In a fan motor, the ends of the coils have to be joined to the circuit board. Each joint needs a pin that sits in a plastic boss with a 0.99 mm hole, 3.2 mm deep. Two ends of 0.3 mm copper wire are soldered to it between boss and board. The board starts 2 mm from the boss's face, is 1.2 mm thick and has a 1.2 mm hole for the pin. The pin carries up to 1.5 A in damp air and must not slide into the boss when the board is pushed on. There are four in a motor: 200,000 a year.

The pin has to solder well, conduct and hold in plastic. Brass C260 wire, headed, knurled and then tinned, does this cheaply at 200,000 a year.

It is 1 mm thick and 8 mm long. At 1.5 A that is 1.9 A/mm², so heating is no concern. Three millimetres go into the boss, 0.2 mm short of the hole's bottom; the end is chamfered to find the hole. That part has to be knurled to grip the plastic: plain, at 1 mm, it would be only 0.01 mm over the hole, less than a moulded hole varies. The straight knurl is 2 mm long and 1.05 mm over the crests, so its twelve ridges are 0.06 mm over the hole.

A collar of 1.8 mm diameter and 0.5 mm thickness, upset in one blow, rests on the boss and takes the push of the board. It leaves 1.5 mm below the board for the two wire ends. The other end passes through the board and stands out by 1.8 mm for the solder.

The model, in CadQuery:

```python
"""Terminal pin."""

import cadquery as cq

PIN_D = 1
PIN_L = 8
PIN_GRIP = 3
KNURL_D = 1.05  # over the crests, for a 0.99 hole
KNURL_Z = (0.5, 2.5)


def pin_profile():
    """The terminal pin, with the collar that seats on its boss at z = 0."""
    r, core = PIN_D / 2, 0.4  # the knurl is added round the core
    return [(0, PIN_GRIP - PIN_L), (r, PIN_GRIP - PIN_L), (r, -0.5), (0.9, -0.5), (0.9, 0), (r, 0), (r, KNURL_Z[0]), (core, KNURL_Z[0]), (core, KNURL_Z[1]), (r, KNURL_Z[1]), (r, PIN_GRIP - 0.3), (r - 0.15, PIN_GRIP), (0, PIN_GRIP)]


def knurl():
    """Twelve straight ridges, rolled up out of the wire: the corners of two hexagons."""
    hexagon = cq.Workplane("XY", origin=(0, 0, KNURL_Z[0])).polygon(6, KNURL_D).extrude(KNURL_Z[1] - KNURL_Z[0])
    return hexagon.union(hexagon.rotate((0, 0, 0), (0, 0, 1), 30))


result = (
    cq.Workplane("XZ")
    .polyline(pin_profile())
    .close()
    .revolve(360, (0, 0, 0), (0, 1, 0))
    .union(knurl())
)
```
